This piece holds the motor of a small push-together solar car and joins its upper and lower beams; 50,000 are needed a year. Take the motor's axis as origin, with x along the shaft, y backward and z up. The can is 24.4 mm across, 12.3 mm long and 22 g, with its front face at x = 8.2, 6 mm bosses 1.2 mm high at both ends and solder tags at y = -10 on the far end; a child slides it in from the front, and a pinion turns beyond x = 12.1. Two beams seat at z = 15 and two at z = -15, with 8 mm beaded holes at x = ±5, y = 10, and other models use such holes at x = -10, y = 0 and 10, z = 0. The car drives forward, toward -y, and a crash at 1.1 m/s must not throw the motor out.

The motor must enter from the front and yet stay in when the car stops dead: 0.022 × 1.1² / 2 = 13 mJ. I mould the housing in ABS, which springs well enough for both catches and pegs.

A curved seat holds the back of the can. Above and below, a frame of two 4.5 mm legs reaches forward to a barb 24 degrees past the can's crown, drawn 0.15 mm into it so that it pulls the motor home. The legs taper from about 1.7 to 0.8 mm. Each barb has to rise 1.2 mm, and the beams leave room for that.

The near wall has a 6.1 mm slot for the boss, open in front and stiffened by two ribs that end at x = 11, clear of the pinion. On the far wall two rails stop the can with 0.2 mm of play, and their ramps steer it in. That wall ends at y = -5, which leaves the tags free. Six slit pegs stand on the grid. The back is cored out between 1.5 mm walls.

The part in CadQuery (millimetres):

```python
"""Motor housing. A cradle that is open to the front; the origin lies on the motor's axis."""

import math
import cadquery as cq

PITCH = 10
HALF = PITCH / 2
HOLE = 8  # the kit's peg hole
LEAD = 0.3  # lead-in of holes, pegs and sockets
PLAY = 0.1  # of every rigid face in its hole or socket
BEAD_D = 0.98 * HOLE  # as much as ABS strips from a core pin
BEAD_RAMP = 2.5
BEAD_CREST = (3.1, 3.4)
PEG_D, NECK_D = HOLE - PLAY, BEAD_D - PLAY
PEG_L, PEG_BORE = 4.8, 5.8
PEG_SLIT, SLIT_ROOT = 1.2, 0.4  # width, and where it begins
COLLAR_D = HOLE + 0.12  # drawn into the hole, so that a peg doesn't rattle or swivel; it springs in 0.14 a side over the bead
COLLAR_W, COLLAR_CREST = 3.2, (3.65, 4)  # it stands only on the four corners beside the slit, which give
DRAFT = 0.8
TAPER = math.tan(math.radians(DRAFT))
MOTOR_D = 24.4
MOTOR_L = 12.3
MOTOR_BOSS = 6
MOTOR_X = 8.2  # its front face
HOUSING_W, HOUSING_H, HOUSING_BACK = 2 * PITCH, 3 * PITCH, 15
HOUSING_WALL = 1.5
CRADLE_FRONT = 5.5
GEAR_WALL = (0, 13.5), (-6.2, 10), (-10, 4.3)  # front edge of the wall on the gear side
FAR_WALL_FRONT, FAR_WALL_R = -5, 5
BOSS_SLOT = MOTOR_BOSS + 0.1
RIB_W, RIB_H = 1.25, 1
STOP_PLAY, STOP_LEAD = 0.2, (3.5, 2)  # two rails stop the motor's end cap; length and depth of their lead-in
CATCH_W, CATCH_LEG, CATCH_TIP = 14.6, 4.5, -7  # snap frames above and below the can
CATCH_T = 1.6, 0.95  # at the root and at the tip
BARB_Y, BARB_PRELOAD = -5, 0.15  # the barbs lie 24 degrees past the can's crown, and are drawn so far into it: they pull it home
BARB_Z = math.sqrt((MOTOR_D / 2) ** 2 - BARB_Y**2) - BARB_PRELOAD
BACK_POCKET, BACK_SPINE = 8, 8.6
LEVEL, UPRIGHT = (1, 0, 0), (0, 0, 1)  # the ways in which a slit or a socket lies


def facing(origin, way, across=None):
    """A place whose z axis points that way, and its x axis across."""
    return cq.Location(cq.Plane(origin, across, way))


def turned(points):
    """The solid of a (radius, z) outline about z."""
    return cq.Workplane("XZ").polyline(points).close().revolve(360, (0, 0, 0), (0, 1, 0))


def peg(slit_root=SLIT_ROOT):
    """The kit's hollow peg, standing on z = 0 and slit along x: root, neck and collar."""
    r, neck, collar, bore = PEG_D / 2, NECK_D / 2, COLLAR_D / 2, PEG_BORE / 2
    root, nose, tip = BEAD_RAMP - LEAD, PEG_L - LEAD, neck - LEAD / 3
    body = turned([(bore, -PLAY), (r + TAPER * (root + PLAY), -PLAY), (r, root), (neck + TAPER * (BEAD_CREST[1] - BEAD_RAMP), BEAD_RAMP),
                   (neck - TAPER * (nose - BEAD_CREST[1]), nose), (tip, PEG_L), (bore + TAPER * PEG_L, PEG_L)])
    slit = cq.Workplane(origin=(0, 0, slit_root)).box(PITCH, PEG_SLIT, PEG_L, centered=(True, True, False))
    return (
        turned([(bore + LEAD, BEAD_CREST[1]), (neck, BEAD_CREST[1]), (collar, COLLAR_CREST[0]), (collar, COLLAR_CREST[1]), (tip, PEG_L), (bore + LEAD, PEG_L)])
        .intersect(cq.Workplane().box(PITCH, COLLAR_W, PEG_L, centered=(True, True, False)))
        .union(body)
        .cut(slit)
    )


def housing_room():
    """What the motor slides through, drafted toward the front."""
    (front_w, front_h), (back_w, back_h) = [
        (HOUSING_W - 2 * HOUSING_WALL - 2 * TAPER * (y - CRADLE_FRONT), MOTOR_D + 0.04 - 2 * TAPER * y)
        for y in (-HOUSING_BACK, HOUSING_BACK)
    ]
    outline = (
        cq.Workplane("YZ")
        .center(CRADLE_FRONT - HOUSING_H / 2, 0)
        .rect(HOUSING_H, HOUSING_H)
        .extrude(HOUSING_W, both=True)
        .union(cq.Workplane("YZ").circle(MOTOR_D / 2).extrude(HOUSING_W, both=True))
    )
    return (
        cq.Workplane("XZ", origin=(0, -HOUSING_BACK, 0))
        .rect(front_w, front_h)
        .workplane(offset=-2 * HOUSING_BACK)
        .rect(back_w, back_h)
        .loft(ruled=True)
        .intersect(outline)
    )


def housing_back_pockets():
    return (
        cq.Workplane("XZ", origin=(0, HOUSING_BACK, 0))
        .rect(HOUSING_W - 2 * HOUSING_WALL, HOUSING_H - 2 * HOUSING_WALL)
        .extrude(BACK_POCKET, taper=1)
        .cut(cq.Workplane("YZ").circle(MOTOR_D / 2 + HOUSING_WALL).extrude(HOUSING_W / 2, both=True))
        .cut(cq.Workplane().box(HOUSING_W, 2 * HOUSING_H, BACK_SPINE))
    )


def housing_rails():
    """Two rails on the far wall stop the motor's end cap, and ramps at their front ends steer it in."""
    inner, can = HOUSING_W / 2 - HOUSING_WALL, MOTOR_D / 2
    crest, (run, drop) = MOTOR_X - MOTOR_L - STOP_PLAY, STOP_LEAD
    length = crest + inner + 1.2
    ramps = (
        cq.Workplane("XY")
        .polyline([(crest - drop, FAR_WALL_FRONT), (crest + drop, FAR_WALL_FRONT), (crest + drop, FAR_WALL_FRONT + 2 * run)])
        .close()
        .extrude(can, both=True)
    )
    return (
        cq.Workplane("XZ", origin=(0, can, 0))
        .pushPoints([(crest + 0.1 - length / 2, side * (BOSS_SLOT / 2 + 1)) for side in (-1, 1)])
        .rect(length, RIB_W + 0.2)
        .extrude(can - FAR_WALL_FRONT, taper=DRAFT)
        .cut(ramps)
    )


def housing_pegs(way):
    """Places of the two pegs that point that way: up, down, or out of the far wall."""
    if way[2]:
        return [facing((x, PITCH, way[2] * HOUSING_H / 2), way, LEVEL) for x in (-HALF, HALF)]
    return [facing((-HOUSING_W / 2, y, 0), way, UPRIGHT) for y in (0, PITCH)]


top, inner, can = HOUSING_H / 2, HOUSING_W / 2 - HOUSING_WALL, MOTOR_D / 2
front = GEAR_WALL[-1][0]

housing = cq.Workplane(origin=(0, CRADLE_FRONT, 0)).box(HOUSING_W, HOUSING_BACK - CRADLE_FRONT, HOUSING_H, centered=(True, False, True))

# wall on the gear side
gear_wall = (
    cq.Workplane("YZ", origin=(inner, 0, 0))
    .moveTo(HOUSING_BACK, 0)
    .lineTo(HOUSING_BACK, top)
    .lineTo(0, top)
    .lineTo(*GEAR_WALL[0])
    .threePointArc(*GEAR_WALL[1:])
    .lineTo(front, 0)
    .close()
    .extrude(HOUSING_WALL)
    .mirror("XY", union=True)
)

# far wall
far_wall = (
    cq.Workplane(origin=(-HOUSING_W / 2, FAR_WALL_FRONT, 0))
    .box(HOUSING_WALL, HOUSING_BACK - FAR_WALL_FRONT, HOUSING_H, centered=(False, False, True))
    .edges("|X and <Y")
    .fillet(FAR_WALL_R)
)

# draft round the pegs, between the walls on which the beams seat
peg_draft = (
    cq.Workplane("YZ")
    .polyline([(CRADLE_FRONT, top - TAPER * (PITCH - CRADLE_FRONT)), (PITCH, top), (HOUSING_BACK, top - TAPER * (HOUSING_BACK - PITCH)), (HOUSING_BACK, top + 1), (CRADLE_FRONT, top + 1)])
    .close()
    .extrude(inner, both=True)
    .mirror("XY", union=True)
)

# snap frames
frames = (
    cq.Workplane("YZ")
    .polyline([(CATCH_TIP, BARB_Z), (CRADLE_FRONT, BARB_Z), (CRADLE_FRONT, can + CATCH_T[0]), (CATCH_TIP, can + CATCH_T[1])])
    .close()
    .extrude(CATCH_W / 2, both=True)
    .mirror("XY", union=True)
)
windows = cq.Workplane(origin=(0, (CRADLE_FRONT + BARB_Y) / 2, 0)).box(CATCH_W - 2 * CATCH_LEG, CRADLE_FRONT - BARB_Y, HOUSING_H)
barbs = (
    cq.Workplane("YZ")
    .polyline([(CATCH_TIP, can + 0.2), (BARB_Y - LEAD, BARB_Z), (BARB_Y, BARB_Z), (BARB_Y, can + 0.2)])
    .close()
    .extrude(CATCH_W / 2 - CATCH_LEG, both=True)
    .mirror("XY", union=True)
)

# the slot for the motor's boss, between two ribs
ribs = (
    cq.Workplane("YZ", origin=(HOUSING_W / 2, 0, 0))
    .pushPoints([((front + HOUSING_BACK) / 2, side * (BOSS_SLOT + RIB_W) / 2) for side in (-1, 1)])
    .rect(HOUSING_BACK - front, RIB_W)
    .extrude(RIB_H)
)
boss_slot = (
    cq.Workplane("YZ", origin=(inner - LEAD, 0, 0))
    .center(front, 0)
    .slot2D(-2 * front + BOSS_SLOT, BOSS_SLOT)
    .extrude(HALF)
)
boss_lead = (
    cq.Workplane("YZ", origin=(inner - LEAD, 0, 0))
    .polyline([(front, -BOSS_SLOT / 2 - LEAD), (front + 1, -BOSS_SLOT / 2), (front + 1, BOSS_SLOT / 2), (front, BOSS_SLOT / 2 + LEAD)])
    .close()
    .extrude(HALF)
)

housing = (
    housing.union(gear_wall)
    .union(far_wall)
    .cut(peg_draft)
    .union(frames)
    .cut(windows)
    .cut(housing_room())
    .cut(housing_back_pockets())
    .union(barbs)
    .union(housing_rails())
    .union(ribs)
    .cut(boss_slot)
    .cut(boss_lead)
)
for place in housing_pegs((0, 0, 1)) + housing_pegs((0, 0, -1)) + housing_pegs((-1, 0, 0)):
    housing = housing.union(cq.Workplane(obj=peg().val().moved(place)))

result = housing
```
